This housing joins a welding robot's forearm to its lower arm. Origin: elbow axis; x forward, y left, z up, in mm.

- Lower arm: 101 wide, between the cheeks. Two 26 mm pins enter from y = ±80, with 54 mm flanges. A balance spring pulls on each pin's outer end, at y = ±110, with up to 640 N.
- Push-rod pin: 35 mm, at x = -180, through both cheeks, outer faces y = ±68. It puts 11.5 kN on the right cheek.
- Forearm tube: at z = 120, in bearings 80 x 100 x 10 starting at x = -24 and 148; a 9 mm seal follows.
- Its gear: 169 mm across, x = -46 to -32. Pinion 74 right of and 52 above the tube.
- Pinion's belt motor: 112 right, 30 below, on a face at x = 16.
- Rear cover: x = -50.
- Feeder carrier, 11.6 kg with its 7.5 kg feeder: faces at y = 72 (x = 0 and 133, z = 120) and z = 231 (x = -38, y = ±24).

Greased gears, spatter outside. 1,000 a year.

The housing rides on the end of a long arm, so I cast it in A356 aluminium. Sand cores form the tube's bore, the gear room and the belt room, which would be slow to mill from solid at 1,000 a year.

A barrel with an 8 mm wall carries the tube. Its two bearing seats have shoulders 162 mm apart, which steadies the overhung forearm.

Two cheeks run down and back from the barrel. They are 14 mm thick at the push-rod pin, where the load gives 11,500 / (35 × 14) = 23 MPa of bearing pressure. At the elbow, bosses lengthen the pin bores to 26 mm, since each of those pins is held in one cheek only. A web ties the cheeks' front edges together.

The gear room opens to the rear, so the gears go in before the cover. The motor's opening is 1.5 mm wide of its spigot, so that the motor can slide to tension its belt. Pads for the feeder stand proud and are machined flat. The casting is machined from five sides and painted.

The model, in CadQuery:

```python
"""Elbow housing."""

import math
import cadquery as cq

TUBE_Z = 120                  # elbow to the tube's centre line
CRANK = 180                   # elbow to push-rod pin
PLAN, SIDE, END = (cq.Plane.named(name) for name in ("XY", "XZ", "YZ"))      # heights count up, to the right, and forward
LEFT, RIGHT = -1, 1                                 # on SIDE
BOTH = (LEFT, RIGHT)
CENTRE = [(0, 0)]
STOCK = 3                     # machining allowance on castings
DRAFT = 1.5
LEAD_IN = 0.5                 # chamfer at the mouth of each seat
PITCH = {4: 0.7, 5: 0.8, 6: 1, 8: 1.25}


def polar(radius, angle, about=(0, 0)):
    return about[0] + radius * math.cos(math.radians(angle)), about[1] + radius * math.sin(math.radians(angle))


def ring(radius, count, start=0):
    return [polar(radius, start + 360 * k / count) for k in range(count)]


def grid(x, y, about=(0, 0)):
    return [(about[0] + i * x, about[1] + j * y) for i, j in ((1, 1), (-1, 1), (-1, -1), (1, -1))]


def discs(spots, radius):
    """An outline is the band round some discs (x, y, radius)."""
    return [(x, y, radius) for x, y in spots]


def oblong(x0, x1, y0, y1, radius):
    return discs(grid((x1 - x0) / 2 - radius, (y1 - y0) / 2 - radius, ((x0 + x1) / 2, (y0 + y1) / 2)), radius)


def grown(outline, by):
    return [(x, y, r + by) for x, y, r in outline]


def bearing_of(a, b):
    return math.degrees(math.atan2(b[1] - a[1], b[0] - a[0]))


ROLL_MODULE, ROLL_TEETH, ROLL_PINION_TEETH = 1, 168, 12
TICK_WIDE, TICK_DEEP, ZERO_PIN = 1, 0.7, 6      # the elbow is zeroed by a pin through two holes, the forearm's roll by engraved lines
SMALL_BODY, SMALL_SPIGOT, SMALL_SCREW, SMALL_FEET = 33, 40, 5, grid(*polar(42, 49))
ELBOW_ZERO = (34, -30)        # from the elbow
LEVER_JOINT_HOLE = 35
ROLL = cq.Plane((0, 0, TUBE_Z), (0, 1, 0), (1, 0, 0))
CHEEK_IN, CHEEK_OUT, ELBOW_BOSS = 54, 68, 80
ELBOW_SCREWS = ring(20, 3, 90)
HOUSING_FRONT = 168
HOUSING_BACK = -50
ROLL_PAD = 16
ROLL_PINION_ANGLE = 145
ROLL_PINION = polar(ROLL_MODULE * (ROLL_TEETH + ROLL_PINION_TEETH) / 2, ROLL_PINION_ANGLE)
ROLL_MOTOR = polar(90.4, 245, ROLL_PINION)      # for a belt of 282
ROLL_CASE = [(0, 0, 104), (*ROLL_PINION, 48), (*ROLL_MOTOR, 50)]
ROLL_SCREWS = [*(polar(96.5, a) for a in range(-90, 91, 45)), polar(40, 130, ROLL_PINION), polar(42, 180, ROLL_MOTOR), polar(42, 265, ROLL_MOTOR)]
ROLL_DOWELS = [polar(96.5, 22), polar(40, 160, ROLL_PINION)]
ROLL_BEARINGS, THIN_SEAT = (-24, 148), 99.99      # K7 and k5 leave the thin C3 bearings 0.02 mm of their clearance
ROLL_STOP_R, ROLL_STOP_ANGLE, ROLL_STOP_END = 62, -30, -38      # a sleeved pin in a groove of the roll wheel stops it at 153 degrees
ROLL_STOP = [polar(ROLL_STOP_R, ROLL_STOP_ANGLE)]
BELT_CAP_D, BELT_CAP_EARS = 49, ring(31, 2, 90)      # the roll belt comes out through this cap's bore
BELT_CAP_SCREWS = [polar(y, ROLL_PINION_ANGLE + 90, ROLL_PINION) for _, y in BELT_CAP_EARS]
MOTOR_SLIDE = 1.5             # the small motors slide on M4 screws to tension their belts
SIDE_PADS, PAD_OUT = [(0, TUBE_Z), (133, TUBE_Z)], 72
TOP_PADS, TRAY_UNDER = [(-38, 24), (-38, -24)], 231
LEVER_CLAMPS = {LEFT: [(-120, 10), (-232, 10)], RIGHT: [(-145, 9)]}
LOBE_CLAMP = (-30, -164, TUBE_Z + ROLL_MOTOR[1])
LEVER_EARTH = [(-80, -28)]


def band(outline, z):
    """The wire round an outline's discs, at height z: arcs and their common tangents."""
    def reach(disc, a):
        return disc[0] * math.cos(a) + disc[1] * math.sin(a) + disc[2]
    round_trip = [max(outline, key=lambda disc: reach(disc, math.radians(a / 2 + 0.1))) for a in range(720)]
    used = [disc for disc, before in zip(round_trip, round_trip[-1:] + round_trip) if disc != before]
    path = cq.Workplane("XY", origin=(0, 0, z))
    if not used:
        x, y, r = round_trip[0]
        return path.moveTo(x, y).circle(r)
    pairs = list(zip(used, used[1:] + used[:1]))
    normals = [bearing_of(a, b) - math.degrees(math.acos((a[2] - b[2]) / math.dist(a[:2], b[:2]))) for a, b in pairs]
    path = path.moveTo(*polar(used[0][2], normals[-1], used[0]))
    for (a, b), start, end in zip(pairs, normals[-1:] + normals, normals):
        middle = start + (end - start) % 360 / 2
        path = path.threePointArc(polar(a[2], middle, a), polar(a[2], end, a)).lineTo(*polar(b[2], end, b))
    return path.close()


def prism(plane, outline, z0, z1):
    return band(outline, z0).extrude(z1 - z0).val().moved(cq.Location(plane))


def boss(plane, outline, z0, z1, edge=0, draft=DRAFT):
    """A cast boss or hollow: the outline at z0, drawn in toward z1, its last rim rounded to edge."""
    end = grown(outline, -abs(z1 - z0) * math.tan(math.radians(draft)))
    body = cq.Workplane(obj=cq.Solid.makeLoft([band(outline, z0).val(), band(end, z1).val()], True))
    if edge:
        body = body.faces(">Z" if z1 > z0 else "<Z").edges().fillet(edge)
    return body.val().moved(cq.Location(plane))


def spun(points, plane=PLAN, at=(0, 0)):
    """A half section of (radius, height) points, revolved."""
    body = cq.Workplane("XZ").polyline(points).close().revolve(360, (0, 0, 0), (0, 1, 0))
    return body.translate((*at, 0)).val().moved(cq.Location(plane))


def bored(plane, spots, wall, z0, z1, point=0):
    """Cutters for holes from z0 toward z1, with a wall of (radius, depth) points and a drill point's angle."""
    way = math.copysign(1, z1 - z0)
    radius, depth = wall[-1]
    bottom = (0, depth + radius * math.tan(math.radians(point)))
    section = [(x, z0 + way * z) for x, z in [(0, 0), *wall, bottom]]
    return [spun(section, plane, at) for at in spots]


def reamed(plane, spots, d, z0, z1):
    r, depth = d / 2, abs(z1 - z0)
    return bored(plane, spots, [(r, 0), (r, depth), (r - 0.1, depth), (r - 0.1, depth + 1)], z0, z1, 20)


def tapped(plane, spots, d, z0, z1):
    r, depth = d / 2, abs(z1 - z0)
    core = r - PITCH[d] / 2
    return bored(plane, spots, [(r, 0), (r, depth), (core, depth), (core, depth + 2 * PITCH[d])], z0, z1, 20)


def recess(plane, spots, d, z0, z1):
    return bored(plane, spots, [(d / 2, 0), (d / 2, abs(z1 - z0))], z0, z1)


def seat(plane, spots, d, z0, z1):
    return bored(plane, spots, [(d / 2 + LEAD_IN, 0), (d / 2, LEAD_IN), (d / 2, abs(z1 - z0))], z0, z1)


def engraved(plane, lines, z, outward):
    """Straight lines, each from one point to another, in a face at z."""
    return [prism(plane, discs(line, TICK_WIDE / 2), z + outward * TICK_DEEP, z - outward * TICK_DEEP) for line in lines]


def faced(plane, outline, z, outward):
    return [prism(plane, outline, z + outward * (STOCK + 1), z)]


def motor_feet(at, angle=0):
    return [polar(math.hypot(*foot), bearing_of((0, 0), foot) + angle, at) for foot in SMALL_FEET]


def motor_flange(at=(0, 0), angle=0):
    return [(*at, SMALL_BODY + 0.5), *discs(motor_feet(at, angle), SMALL_SCREW + 1)]


BAR_PIN = [(-CRANK, 0)]
ROLL_FLANGE = motor_flange(ROLL_MOTOR, 90)
GEAR_ROOM = [(0, 0, 89), (*ROLL_PINION, 32), (*ROLL_MOTOR, 32)]
BELT_ROOM = [(*ROLL_PINION, 29), (*ROLL_MOTOR, 28)]


def elbow_housing_casting():
    part = (
        cq.Workplane(obj=spun([(0, -30), (66, -30), (62, -10), (62, 138), (69, 144), (69, HOUSING_FRONT - 2), (66, HOUSING_FRONT + STOCK), (0, HOUSING_FRONT + STOCK)], ROLL))
        .union(boss(ROLL, ROLL_CASE, HOUSING_BACK - STOCK, -32, 3))
        .union(boss(ROLL, grown(ROLL_CASE, -7), -36, -22, 6))
        .union(boss(ROLL, grown(BELT_ROOM, 9), -26, ROLL_PAD - 1, 6))
    )
    for at in BELT_CAP_SCREWS:
        part = part.union(boss(ROLL, discs([at], 6.5), 4, ROLL_PAD + 2))
    part = part.union(boss(ROLL, grown(ROLL_FLANGE, 2), -34, ROLL_PAD + 2))
    for s in BOTH:
        part = (
            part.union(boss(SIDE, [(0, 0, 46), (118, 104, 12), (-16, 104, 12)], s * CHEEK_IN, s * (CHEEK_OUT + 1), 5))
            .union(boss(SIDE, [(-8, -19, 39), (-140, -19, 39), (-232, 0, 20)], s * CHEEK_IN, s * (CHEEK_OUT - 1), 5))
            .union(boss(SIDE, oblong(-24, 100, 82, 114, 8), s * (CHEEK_IN + 1), s * 40))
            .union(boss(SIDE, discs(CENTRE, 33), s * 60, s * (ELBOW_BOSS + 2), draft=8))
            .union(boss(SIDE, discs(BAR_PIN, 28), s * CHEEK_IN, s * (CHEEK_OUT + 2), draft=5))
            .cut(boss(SIDE, [(-220, -9, 7), (-236, -6, 5.5)], s * CHEEK_OUT, s * (CHEEK_IN - 1), draft=5))
            .union(boss(SIDE, oblong(31 - CRANK, -24, -8, 2, 4), s * 64, s * (CHEEK_OUT + 4), 2, draft=8))
        )
    part = part.union(prism(SIDE, discs([(80, 43), (116, 92)], 4), -CHEEK_IN - 1, CHEEK_IN + 1))      # web between the cheeks' front edges
    part = part.union(boss(SIDE, discs([ELBOW_ZERO], 10), LEFT * CHEEK_IN, LEFT * (CHEEK_OUT + 2), 2))
    for x, z in SIDE_PADS:
        part = part.union(boss(SIDE, discs([(x, z - 10), (x, z + 12)], 12), LEFT * 52, LEFT * (PAD_OUT + 2), draft=4))
    return (
        part.union(boss(PLAN, discs(TOP_PADS, 11), 205, TRAY_UNDER + 2))
        .union(boss(SIDE, discs([LOBE_CLAMP[::2]], 10), 148, -LOBE_CLAMP[1]))
        .cut(spun([(0, -40), (46, -40), (46, -8), (54, 0), (54, 134), (46, 142), (46, 180), (0, 180)], ROLL))
        .cut(boss(ROLL, GEAR_ROOM, HOUSING_BACK - STOCK, -29, 2))
        .cut(boss(ROLL, BELT_ROOM, -32, 7, 2))
        .cut(prism(END, oblong(-CHEEK_OUT - 8, 5 - CHEEK_IN, 21, 32, 4), HOUSING_BACK - STOCK, HOUSING_BACK + 0.5))      # the joint face is set back behind the bar pin's boss
    )


def cheek_cuts(s):
    return [faced(SIDE, discs(CENTRE, 33), s * ELBOW_BOSS, s), seat(SIDE, CENTRE, 26, s * ELBOW_BOSS, s * (CHEEK_IN - 1)),
            tapped(SIDE, ELBOW_SCREWS, 5, s * ELBOW_BOSS, s * (ELBOW_BOSS - 13)), faced(SIDE, discs(BAR_PIN, 28), s * CHEEK_OUT, s),
            tapped(SIDE, LEVER_CLAMPS[s], 6, s * (CHEEK_OUT - 1), s * (CHEEK_IN - 2))]


HOUSING_CUTS = [faced(ROLL, grown(ROLL_CASE, 2), HOUSING_BACK, -1), seat(ROLL, CENTRE, THIN_SEAT, -29, ROLL_BEARINGS[0] + 10),
                seat(ROLL, [ROLL_PINION], BELT_CAP_D, 7, ROLL_PAD), recess(ROLL, [ROLL_MOTOR], SMALL_SPIGOT + MOTOR_SLIDE, 7, ROLL_PAD + 3),
                tapped(ROLL, ROLL_SCREWS, 5, HOUSING_BACK, HOUSING_BACK + 12), reamed(ROLL, ROLL_DOWELS, 6, HOUSING_BACK, HOUSING_BACK + 8), reamed(ROLL, ROLL_STOP, 8, -29, ROLL_STOP_END + 20),
                faced(ROLL, discs(CENTRE, 71), HOUSING_FRONT, 1), seat(ROLL, CENTRE, THIN_SEAT, HOUSING_FRONT, ROLL_BEARINGS[1]),
                faced(ROLL, grown(ROLL_FLANGE, 2), ROLL_PAD, 1), recess(ROLL, BELT_CAP_SCREWS, 16, ROLL_PAD + 3, ROLL_PAD), engraved(ROLL, [((52, 0), (64, 0))], HOUSING_FRONT, 1),
                *cheek_cuts(LEFT), faced(SIDE, oblong(-16, 149, 94, 148, 12), LEFT * PAD_OUT, LEFT), tapped(SIDE, SIDE_PADS, 8, LEFT * PAD_OUT, LEFT * 60),
                seat(SIDE, BAR_PIN, LEVER_JOINT_HOLE, LEFT * CHEEK_OUT, CHEEK_OUT + 3), reamed(SIDE, [ELBOW_ZERO], ZERO_PIN, LEFT * (CHEEK_OUT + 2), LEFT * (CHEEK_IN - 1)),
                *cheek_cuts(RIGHT), recess(SIDE, LEVER_EARTH, 14, CHEEK_OUT, CHEEK_OUT - 1.5), tapped(SIDE, LEVER_EARTH, 5, CHEEK_OUT - 1.5, CHEEK_IN - 2),
                faced(PLAN, discs(TOP_PADS, 13), TRAY_UNDER, 1), tapped(PLAN, TOP_PADS, 8, TRAY_UNDER, TRAY_UNDER - 14)]
HOUSING_DRILLED = [tapped(ROLL, motor_feet(ROLL_MOTOR, 90), 4, ROLL_PAD, ROLL_PAD - 12), tapped(ROLL, BELT_CAP_SCREWS, 4, ROLL_PAD, ROLL_PAD - 8),
                   tapped(SIDE, [LOBE_CLAMP[::2]], 6, -LOBE_CLAMP[1], -LOBE_CLAMP[1] - 9)]
blank = elbow_housing_casting()
cuts = HOUSING_CUTS + HOUSING_DRILLED

result = cq.Workplane(obj=blank.val().cut(*(cutter for cut in cuts for cutter in cut))).clean()
```
